On a light robot arm, links are held on their shafts by a screw in the shaft's end. The screw's head would fall into the link's bore, so something must bridge it.

- The link has an 8 mm bore with a keyway on one side, which reaches 5.4 mm from the axis.
- The shaft ends 0.5 mm below the link's face.
- The screw is an M3 button head, 5.7 mm across and 1.65 mm high, and pulls with about 1,000 N.
- A round recess covers the place: 14 mm across and 4.5 mm deep, to hold this piece and the screw's head.
- Damp, sugary air.

Each arm has two such joints, so 600 are needed a year.

A plain disc is enough, but a standard M3 washer is only 7 mm across and would drop into the 8 mm bore. This one is 13 mm across. It covers the keyway with about 0.9 mm to spare at its corners and leaves 0.5 mm all round in the recess.

At 2 mm thick, the screw's pull shears it over π x 5.7 x 2 = 36 mm², which gives 28 MPa. Bending loads it more: the head presses at a mean radius of about 2.3 mm and the link holds it from 4 mm, so the moment across a diameter is 1,000 x (4 - 2.3) / π = 540 N mm. On the 9.6 x 2 mm of metal there, that is 85 MPa on average and, by plate theory, about 207 MPa at the edge of the hole. 304 yields at about 205 MPa, so the surface just reaches yield at that edge. The whole section gives way only at 205 x 9.6 x 2² / 4 = 1,970 N mm, 3.6 times the moment, so the disc stays flat, but it should not be made thinner. With the head it stands 3.65 mm high, inside the 4.5 mm allowed. The shaft ends short of the face, so the full pull goes into the link.

It is cut by laser from 304 sheet, which resists the damp, with a 3.4 mm hole for the screw. Tumbling removes the burr that would keep it from lying flat.

The model, in FreeCAD:

```python
"""Small end washer."""

import FreeCAD as App
import Part
from FreeCAD import Vector

CLEAR = {3: 3.4, 4: 4.5, 5: 5.5, 6: 6.6, 8: 9.0, 12: 13.0}
ELBOW_PIVOT = {"end_screw": 3, "washer": 13}
WASHER_T = 2


def tube(bore, outside, length):
    return Part.makeCylinder(outside / 2, length).cut(Part.makeCylinder(bore / 2, length))


washer = tube(CLEAR[ELBOW_PIVOT["end_screw"]], ELBOW_PIVOT["washer"], WASHER_T)

result = washer
Part.show(result)
```
